In a breaker's latch, this small lever holds a link's push until a trip lever lets it go. Datum: the carrier's peg on which it turns, 2.2 mm across. Seen from the link's side, it swings anticlockwise when freed.
- Link: 1.5 mm wire leg, 3.3 mm from the peg; pushes with 21 N on a line 1.3 mm beside the peg, in the freeing direction
- Trip lever: axis 10.1 mm from the peg, 59° anticlockwise from the link's leg. Its strut has a rim of 5.5 mm radius, is 1.2 mm thick, and begins 31° anticlockwise from the line to the peg. The lever turns on a 4 mm sleeve, and a spring turns it back
- The strut leaves after turning 5° anticlockwise, at about 0.5 N applied 9.2 mm from its axis
- Once free, the catch swings 65°; the strut may drop in again only after it has returned
- Room along the peg: 2.4 mm
- 2,000,000 a year

The trip force is small, so the tooth must bear lightly on the strut. It stands 5.9 mm in leverage from the peg, against the link's 1.3 mm, and carries 21 × 1.3/5.9 = 4.6 N. Its face is flat and touches the strut's rim square to the radius. The load then points at the trip lever's axis and resists by friction alone, at the rim and on the lever's 4 mm sleeve: 4.6 × 0.2 × (5.5 + 2)/9.2 = 0.75 N. The lever's return spring comes on top. Run dry, the latch as drawn thus misses the 0.5 N by half. Before it is made, a silicone-free grease must be specified for tooth and sleeve: at a friction of 0.1 they take 0.38 N, which leaves 0.12 N for the spring.

Tooth and strut overlap by 5°, or 0.5 mm. Behind the tooth runs a rim of 6.5 mm radius about the peg, 71° long. The strut rides on it through the whole 65° and can't fall in early.

The catch is one flat piece, 2.1 mm thick, with a bore for the peg and a countersunk hole for the link. It is injection moulded in PA6-GF30. Polyamide swells with moisture, and with so small an overlap, damp samples must prove it.

The model, in CadQuery:

```python
"""Catch. Drawn about its peg, link's side up; z = 0 is the breaker's middle plane, 3.5 mm below the catch. Once the tooth is free, the strut rides on the rim behind it."""

import cadquery as cq
from math import acos, atan2, cos, degrees, dist, radians, sin


def polar(radius, angle, centre=(0, 0)):
    return centre[0] + radius * cos(radians(angle)), centre[1] + radius * sin(radians(angle))


def turned(point, angle, centre=(0, 0)):
    return polar(point[1], angle + 90, polar(point[0], angle, centre))


def bearing(start, end):
    return degrees(atan2(end[1] - start[1], end[0] - start[0])) % 360


def corner(first, second, opposite):
    """A triangle's angle between its first two sides."""
    return degrees(acos((first**2 + second**2 - opposite**2) / (2 * first * second)))


HUB = (-56.6, -9.2)
THROW = 86
PIVOT = (-42.5, 7.5)
CRANK_R, CRANK_ON = 4.8, 50.5  # at ON the toggle stands 22 degrees past dead centre
LINK_D = 1.5
RUNNING = 0.07
CATCH_AT, CATCH_PEG_R, CATCH_W, EYE_R, EYE_ON = polar(10.1, 162), 1.1, (3.5, 5.6), 3.3, 283
STRUT_R = 5.5
STRUT_ON = 198
RESET = 9  # at OFF the link draws the catch back by this angle, so that the strut drops in behind its tooth
CRANK = polar(CRANK_R, CRANK_ON + THROW, HUB)
LATCHED_EYE, RESET_EYE = [polar(EYE_R, EYE_ON - back, CATCH_AT) for back in (0, RESET)]
LINK_LENGTH = dist(polar(CRANK_R, CRANK_ON, HUB), turned(LATCHED_EYE, 0, PIVOT))
SWING = bearing(PIVOT, CRANK) - corner(dist(PIVOT, CRANK), dist((0, 0), RESET_EYE), LINK_LENGTH) - bearing((0, 0), RESET_EYE)
CATCH, EYE = turned(CATCH_AT, SWING, PIVOT), turned(RESET_EYE, SWING, PIVOT)


def tripped(toggle):
    """How far the catch stands from its place at OFF while the contacts are open and the toggle is raised."""
    crank = polar(CRANK_R, CRANK_ON + THROW - toggle, HUB)
    return (bearing(CATCH, crank) + corner(dist(CATCH, crank), EYE_R, LINK_LENGTH) - bearing(CATCH, EYE) + 180) % 360 - 180


DEAD_CENTRE = max(range(THROW), key=tripped)
CATCH_SWING = tripped(DEAD_CENTRE)

LINK_SEAT = (LINK_D / 2 + RUNNING, LINK_D / 2 + RUNNING + 0.4)

tooth = polar(STRUT_R, STRUT_ON, (-CATCH_AT[0], -CATCH_AT[1]))
tip = bearing((0, 0), tooth)
rim = dist((0, 0), tooth)
rim_start = tip + RESET - CATCH_SWING - 6
thickness = CATCH_W[1] - CATCH_W[0]

result = (
    cq.Workplane("XY", origin=(0, 0, CATCH_W[0]))
    .moveTo(0, 0)
    .lineTo(*polar(rim, rim_start))
    .threePointArc(polar(rim, (rim_start + tip) / 2), tooth)
    .lineTo(*polar(2.5, STRUT_ON - 90, tooth))  # the tooth lies flat on the strut
    .lineTo(*polar(2.2, tip + 70))
    .close()
    .extrude(thickness)
    .union(cq.Workplane("XY", origin=(0, 0, CATCH_W[0])).circle(2.2).extrude(thickness))
    .faces(">Z")
    .workplane(origin=(0, 0, CATCH_W[1]))
    .hole(2 * (CATCH_PEG_R + RUNNING))
    .pushPoints([polar(EYE_R, EYE_ON)])
    .cskHole(2 * LINK_SEAT[0], 2 * LINK_SEAT[1], 70)
)
```
